A prosthetic finger needs its outer fingertip. Origin on the last hinge pin; x to the tip, y to the back. The finger should end about 22 mm from the pin.

Inside is the tip's core: a collar 16 mm high and 12.6 mm wide up to x 9.2, then a plug 12.8 × 7 mm up to x 12.5. A 2 mm elastic leaves the plug's end at y 4.2 and is knotted there. The knot is 5 mm across, and a technician must be able to reach it later. The joint behind, with its cover, is 8 mm in radius and 14 mm wide; the tip swings 60° round it. The hinge pin is pushed in from the -z side when the shell is already on, and its head is 4.8 mm across.

Two rubber pads, 1 mm thick, go outside. One is 8 mm wide and runs 9.5 mm along the palm side, bends through 55° at 3.5 mm radius and goes 6 mm up the end. The other is a side pad on the +z flank, about 14.5 × 11 mm.

Grip force is about 6 N, and a snag 20 N. Four per hand, forty a year.

The core takes the hinge's loads, so the shell only has to spread grip force into it and look like a fingertip. I print it in PA12 powder, standing up so that the layers ring it evenly, and tumble it smooth.

Its bore follows the core with 0.2 mm all round: a wide step for the collar, then a narrow one for the plug, which keeps it from turning. The flanks are about 1 mm thick at the mouth and thicker beyond it. At the end of the collar the back and palm walls thin to about 0.7 mm, but the core lies close behind them.

Each pad gets a land of its own shape with a 0.4 mm margin, so its edges don't hang over the curved skin. Behind the plug a well, 5 mm wide and 4.5 mm long, opens to the palm side beneath the tip's pad. Peeling that pad uncovers the elastic's knot, and the shell can stay bonded.

CAD program (FreeCAD, mm):

```python
"""Tip shell."""

import math
import FreeCAD as App
import Part
from FreeCAD import Vector

TIP_LENGTH = 22
# the knuckle at the tip's joint
RADIUS, HALF, EDGE, SHUT, TONGUE = 8, 7, 5.5, 60, 3.5
PLAY = 0.3
SLIP = 0.2
BOND = 0.05
COVER_NOTCH = 5.2
ELASTIC_CORD = 2
KNOT_D = 5
COLLAR_SLIM = 0.7
PLUG_LENGTH = 12.5
PLUG_DEPTH = 12.8
PLUG_WIDTH = 7
KNOT_ROOM = 4.5
TIP_COLLAR = 1.2
TIP_ROWS = [(0, -9.3, 9.3, 8.3, 3.1), (0.33, -9.1, 9.1, 8.2, 3), (0.58, -8.2, 8.3, 7.9, 3), (0.78, -6.8, 7.1, 7.1, 2.8), (0.91, -4.8, 5.3, 5.4, 2.4), (0.98, -2.2, 3, 2.8, 2.1), (1, -0.4, 1.2, 0.9, 2)]
DIP_MOUTH = [(7.5, -12, 0), (2, -2.6, 3), (2, 12, 0)]
DIP_MOUTH_NOTCH = (7.5, 6.2)
SIDE_PAD = [(-7.5, 4.6, 4), (-7.5, -3, 3), (-3.5, -6.2, 3), (7, -6.2, 4.5), (7, 4.6, 4.5)]
X, Y, Z = Vector(1, 0, 0), Vector(0, 1, 0), Vector(0, 0, 1)
XY = App.Placement()
YZ = App.Placement(Vector(), App.Rotation(Vector(1, 1, 1), 120))
TIP_SIDE_SEAT = App.Placement(Vector(12.3, 0.6, 7.4), App.Rotation(Y, 6))
TIP_PAD_PALM, TIP_PAD_END, TIP_PAD_WIDTH, TIP_PAD_CORNER, TIP_PAD_R, TIP_PAD_BEND = 9.5, 6, 8, 2.9, 3.5, 55
TIP_GRIP_SEAT = App.Placement(Vector(16.3, -7.4, 0), App.Rotation(Z, 12) * App.Rotation(X, 90))
TIP_END_SEAT = App.Placement(Vector(), App.Rotation(Y, TIP_PAD_BEND), Vector(0, 0, -TIP_PAD_R))
LAND_RIM = 0.4


def outline(corners, grow=0):
    """A face through corners (u, v, radius), grown all round."""
    points, runs = [Vector(u, v, 0) for u, v, _ in corners], []
    hand = math.copysign(1, sum(a.cross(b).z for a, b in zip(points, points[1:] + points[:1])))
    for k, (p, (_, _, r)) in enumerate(zip(points, corners)):
        to_last, to_next = points[k - 1] - p, points[(k + 1) % len(points)] - p
        room = 0.49 * min(to_last.Length, to_next.Length)
        a, b = to_last * (1 / to_last.Length), to_next * (1 / to_next.Length)
        half, convex = a.getAngle(b) / 2, hand * math.copysign(1, b.cross(a).z)
        inward = (a + b) * (1 / (a + b).Length)
        p = p - inward * (convex * grow / math.sin(half))
        r = min(r, room * math.tan(half)) + convex * grow if r else 0
        if r > 0:
            runs.append([p + a * (r / math.tan(half)), p + inward * (r / math.sin(half) - r), p + b * (r / math.tan(half))])
        else:
            runs.append([p])
    edges = []
    for run, after in zip(runs, runs[1:] + runs[:1]):
        if len(run) > 1:
            edges.append(Part.Arc(*run).toShape())
        edges.append(Part.LineSegment(run[-1], after[0]).toShape())
    return Part.Face(Part.Wire(edges))


def prism(corners, plane, start, end, grow=0):
    """That outline, drawn along the plane's normal."""
    face = outline(corners, grow)
    face.translate(Vector(0, 0, start))
    return face.extrude(Vector(0, 0, end - start)).transformed(plane.toMatrix())


def oblong(u0, u1, v0, v1, r=0):
    return [(u0, v0, r), (u1, v0, r), (u1, v1, r), (u0, v1, r)]


def oval(u0, u1, v0, v1, fullness, count=20):
    """Points round a section: fullness 2 is an ellipse, 4 nearly square."""
    points = []
    for k in range(count):
        c, s = math.cos(2 * math.pi * k / count), math.sin(2 * math.pi * k / count)
        r = (abs(c) ** fullness + abs(s) ** fullness) ** (-1 / fullness)
        points.append(((u0 + u1 + (u1 - u0) * c * r) / 2, (v0 + v1 + (v1 - v0) * s * r) / 2))
    return points


def spline(points, first, last):
    """A cubic spline through points, one unit of parameter apart, with the given end derivatives."""
    n = len(points) - 1
    slopes = [first] + [(points[k + 1] - points[k - 1]) * 0.5 for k in range(1, n)] + [last]
    for _ in range(50):
        for k in range(1, n):
            slopes[k] = ((points[k + 1] - points[k - 1]) * 3 - slopes[k - 1] - slopes[k + 1]) * 0.25
    poles = [points[0], points[0] + first * (1 / 3)]
    for k in range(1, n):
        bend = (points[k + 1] - points[k]) * 6 - slopes[k] * 4 - slopes[k + 1] * 2
        poles.append(points[k] - bend * (1 / 6))
    poles += [points[n] - last * (1 / 3), points[n]]
    curve = Part.BSplineCurve()
    curve.buildFromPolesMultsKnots(poles, [4] + [1] * (n - 1) + [4], [float(k) for k in range(n + 1)], False, 3)
    return curve.toShape()


def skin(rings):
    """A smooth solid through rings of points."""
    wires = []
    for ring in rings:
        size, count = len(ring), len(ring) // 2

        def way(k):
            return ((ring[(k + 1) % size] - ring[k - 1]) * 8 - ring[(k + 2) % size] + ring[k - 2]) * (1 / 12)

        wires.append(Part.Wire([spline((ring + ring[:1])[k:k + count + 1], way(k), way((k + count) % size)) for k in (0, count)]))
    return Part.makeLoft(wires, True, False, False, 8)


def digit_skin(rows, length):
    return skin([[Vector(share * length, -y, z) for y, z in oval(-back, -palm, -half, half, n, 24)] for share, palm, back, half, n in rows])


def barrel(grow, tail):
    """A knuckle: round about its pin, with a straight tail toward the wrist."""
    radius, half = RADIUS + grow, HALF + grow
    a, b = Vector(-tail, -radius, -half), Vector(0, -radius, -half)
    c, d = Vector(0, radius, -half), Vector(-tail, radius, -half)
    profile = Part.Wire([
        Part.LineSegment(a, b).toShape(),
        Part.Arc(b, Vector(radius, 0, -half), c).toShape(),
        Part.LineSegment(c, d).toShape(),
        Part.LineSegment(d, a).toShape(),
    ])
    solid = Part.Face(profile).extrude(Vector(0, 0, 2 * half))
    rims = [e for e in solid.Edges if abs(abs(e.CenterOfMass.z) - half) < 1e-4 and e.CenterOfMass.x > -tail + 1]
    return solid.makeFillet(EDGE + grow, rims)


def swept_room():
    """What the knuckle before a link takes up when the joint is shut."""
    return barrel(PLAY, 30).rotated(Vector(), Z, SHUT)


def elastic_line():
    return TONGUE + ELASTIC_CORD / 2


def collar_section(grow=0):
    half = HALF - COLLAR_SLIM + grow
    return oblong(-RADIUS - grow, RADIUS + grow, -half, half, EDGE + grow)


def plug_section(grow=0):
    return oblong(-PLUG_DEPTH / 2 - grow, PLUG_DEPTH / 2 + grow, -PLUG_WIDTH / 2 - grow, PLUG_WIDTH / 2 + grow, 2.5 + grow)


def back_notch(at, notch):
    """The tongue-shaped notch through which the black cover shows on the back of a shell."""
    ellipse = Part.Ellipse(Vector(at - notch[0], 0, 0), Vector(at, 0, notch[1]), Vector(at, 0, 0))
    return Part.Face(Part.Wire([ellipse.toShape()])).extrude(Vector(0, 20, 0))


def pad_layer(kind, z0, z1, grow=0):
    """A pad's outline, grown all round, between two heights over its land. A tip's pad has its origin where its bend begins."""
    if kind != "tip":
        return prism(SIDE_PAD, XY, z0, z1, grow)
    half, corner = TIP_PAD_WIDTH / 2 + grow, TIP_PAD_CORNER + grow

    def leg(length):
        return prism([(0, -half, 0), (length, -half, corner), (length, half, corner), (0, half, 0)], XY, z0, z1)

    section = outline(oblong(-half, half, z0, z1)).transformed(YZ.toMatrix())
    bend = section.revolve(Vector(0, 0, -TIP_PAD_R), Y, TIP_PAD_BEND)
    end = leg(TIP_PAD_END + grow).transformed(TIP_END_SEAT.toMatrix())
    return bend.fuse(leg(-TIP_PAD_PALM - grow)).fuse(end).removeSplitter()


def tip_room():
    """Collar, plug, and a well for the elastic's knot, which opens under the tip's pad."""
    end = PLUG_LENGTH
    return [prism(collar_section(SLIP), YZ, 0, RADIUS + TIP_COLLAR + BOND), prism(plug_section(SLIP), YZ, 1, end + PLAY),
            prism(oblong(-15, elastic_line() + 1, -KNOT_D / 2, KNOT_D / 2, 2), YZ, end, end + KNOT_ROOM)]


pads = [(TIP_SIDE_SEAT, "side"), (TIP_GRIP_SEAT, "tip")]
far_rim = [(TIP_LENGTH + 2, 18, 0), (TIP_LENGTH + 2, -15, 0)]

part = digit_skin(TIP_ROWS, TIP_LENGTH)
for seat, kind in pads:
    part = part.fuse(pad_layer(kind, -3, 0, LAND_RIM).transformed(seat.toMatrix())).removeSplitter()
    part = part.cut(pad_layer(kind, 0, 4, LAND_RIM + 1).transformed(seat.toMatrix()))
part = part.common(prism(DIP_MOUTH + far_rim, XY, -15, 15))
for room in tip_room():
    part = part.cut(room)
part = part.cut(swept_room())
part = part.cut(back_notch(0, DIP_MOUTH_NOTCH))
# the hinge pin's head passes the -z flank
part = part.cut(Part.makeCylinder(COVER_NOTCH / 2, 15, Vector(0, 0, 0), Vector(0, 0, -1)))

result = part.removeSplitter()
Part.show(result)
```
